Under the table of a small engraving mill, this part passes the feed screw's push to the table: 70 N in motion and up to 175 N against a stop. With the screw's axis as datum, the table's underside is 13 mm above. It has a crosswise slot, 6.2 mm wide, centred 6 mm behind the face that takes the feed nut's flange, and two M4 screws come down through it at ±15 mm. The brass feed nut has a 10.2 mm body, a 22 mm flange and four M3 screws on a 16 mm circle. A second nut, keyed to the first, is pushed away by a 13.4 mm spring that needs a face 12 mm behind the flange's; its own 14 mm flange ends 24 mm behind. When the screw is drawn out for service, this second nut must stay in place, with two M3 screws 11.8 mm apart close behind it. Chips reach it from the sides. Build 600 a year.

The push acts 13 mm below the table, so it tries to tip the part: 175 × 13 = 2.3 N m. Over a foot that reaches 6 mm each side of the screws, that is about 190 N in each M4, which is little. A key 6 mm wide and 1.5 mm high fits the table's slot and takes the push itself, so the screws aren't sheared.

The body is 12 mm thick, the distance that the spring needs, with a 10.3 mm bore and four M3 threads for the flange. From its lower end a tail 4.5 mm thick runs 17.5 mm back under the second nut, whose flange it clears by 0.5 mm. Two M3 keeper screws stand up from the tail, 0.4 mm behind that flange, so they touch it only when the lead screw is out.

Milling from both faces of a 6061 block leaves the key standing between two steps and the tail below. The threads in top and tail follow in a jig.

CAD program (FreeCAD, mm):

```python
"""Y nut seat. Hangs under the table, keyed into one of its slots. z runs along the screw's axis toward the nut's flange, and the table lies toward +y"""

import math
import FreeCAD as App
import Part
from FreeCAD import Vector

PITCH = {3: 0.5, 4: 0.7, 5: 0.8}
EDGE = 0.4  # chamfer at the mouth of the nut's bore
LEAD_IN = 0.5  # a bore's chamfer where no other is given
CELL = 20
Y_SCREW_Z = 31
TABLE_TOP = 64
BRACKET_R = 2
Y_SEAT_SCREW_X = 15
Y_SEAT_W, Y_SEAT_BELOW, Y_SEAT_KEY, Y_SEAT_KEY_H, Y_SEAT_THREAD = 40, 12, 6, 1.5, 13
Y_SEAT_TAIL, Y_SEAT_TAIL_T = 17.5, 4.5  # under the second nut, for its keeper screws
Y_SEAT_ABOVE = TABLE_TOP - CELL - Y_SCREW_Z
NUT_BOLTS = 16
NUT_SEAT, NUT_BORE, NUT_THREAD = 12, 10.3, 8
PRELOAD_T = 2
SPRING_FITTED = 10
KEEPER_SPAN = 11.8
KEEPER_GAP = 0.4
KEEPER_BACK = NUT_SEAT + SPRING_FITTED + PRELOAD_T + KEEPER_GAP + 3 / 2  # from the first nut's flange
SIDES = (-1, 1)


def row(count, pitch):
    return [(k - (count - 1) / 2) * pitch for k in range(count)]


def polar(radius, angle):
    return radius * math.cos(math.radians(angle)), radius * math.sin(math.radians(angle))


NUT_HOLES = [polar(NUT_BOLTS / 2, a) for a in (45, 135, 225, 315)]
KEEPERS = row(2, KEEPER_SPAN)
Y_KEEPERS = [(x, -Y_SEAT_BELOW, NUT_SEAT / 2 - KEEPER_BACK) for x in KEEPERS]


def bore(d, depth, lead_in=LEAD_IN):
    """The room of a bore with a chamfered mouth, from z = 0 down."""
    hole = Part.makeCylinder(d / 2, depth, Vector(0, 0, -depth))
    mouth = Part.makeCone(d / 2, d / 2 + lead_in, lead_in, Vector(0, 0, -lead_in))
    return hole.fuse(mouth).removeSplitter()


def tap_drill_depth(size, thread):
    return thread + 3 * PITCH[size]


def tapped_hole(size, thread):
    """The room of a blind tapped hole and of its drill, from z = 0 down."""
    core = (size - PITCH[size]) / 2
    depth = tap_drill_depth(size, thread)
    hole = Part.makeCylinder(size / 2, thread, Vector(0, 0, -thread))
    drill = Part.makeCylinder(core, depth, Vector(0, 0, -depth))
    return hole.fuse(drill).removeSplitter()


def y_seat_outline(z):
    x, r = Y_SEAT_W / 2, BRACKET_R
    low, high = -Y_SEAT_BELOW, Y_SEAT_ABOVE + Y_SEAT_KEY_H
    dx, dy = polar(r, -45)
    edges = [
        Part.LineSegment(Vector(-x + r, low, z), Vector(x - r, low, z)),
        Part.Arc(Vector(x - r, low, z), Vector(x - r + dx, low + r + dy, z), Vector(x, low + r, z)),
        Part.LineSegment(Vector(x, low + r, z), Vector(x, high, z)),
        Part.LineSegment(Vector(x, high, z), Vector(-x, high, z)),
        Part.LineSegment(Vector(-x, high, z), Vector(-x, low + r, z)),
        Part.Arc(Vector(-x, low + r, z), Vector(-x + r - dx, low + r + dy, z), Vector(-x + r, low, z)),
    ]
    return Part.Face(Part.Wire([e.toShape() for e in edges]))


seat = y_seat_outline(-NUT_SEAT / 2 - Y_SEAT_TAIL).extrude(Vector(0, 0, NUT_SEAT + Y_SEAT_TAIL))
seat = seat.cut(Part.makeBox(
    Y_SEAT_W, 2 * CELL, Y_SEAT_TAIL,
    Vector(-Y_SEAT_W / 2, Y_SEAT_TAIL_T - Y_SEAT_BELOW, -NUT_SEAT / 2 - Y_SEAT_TAIL)))
for at in Y_KEEPERS:
    seat = seat.cut(Part.makeCylinder(3 / 2, Y_SEAT_TAIL_T, Vector(*at), Vector(0, 1, 0)))
for s in SIDES:
    z = s * (Y_SEAT_KEY + NUT_SEAT) / 2 - NUT_SEAT / 2
    seat = seat.cut(Part.makeBox(Y_SEAT_W, 2 * Y_SEAT_KEY_H, NUT_SEAT, Vector(-Y_SEAT_W / 2, Y_SEAT_ABOVE, z)))
seat = seat.cut(bore(NUT_BORE, NUT_SEAT, EDGE).translated(Vector(0, 0, NUT_SEAT / 2)))
for x, y in NUT_HOLES:
    seat = seat.cut(tapped_hole(3, NUT_THREAD).translated(Vector(x, y, NUT_SEAT / 2)))
for s in SIDES:
    hole = tapped_hole(4, Y_SEAT_THREAD + Y_SEAT_KEY_H).rotated(Vector(0, 0, 0), Vector(1, 0, 0), -90)
    seat = seat.cut(hole.translated(Vector(s * Y_SEAT_SCREW_X, Y_SEAT_ABOVE + Y_SEAT_KEY_H, 0)))

result = seat.removeSplitter()
Part.show(result)
```
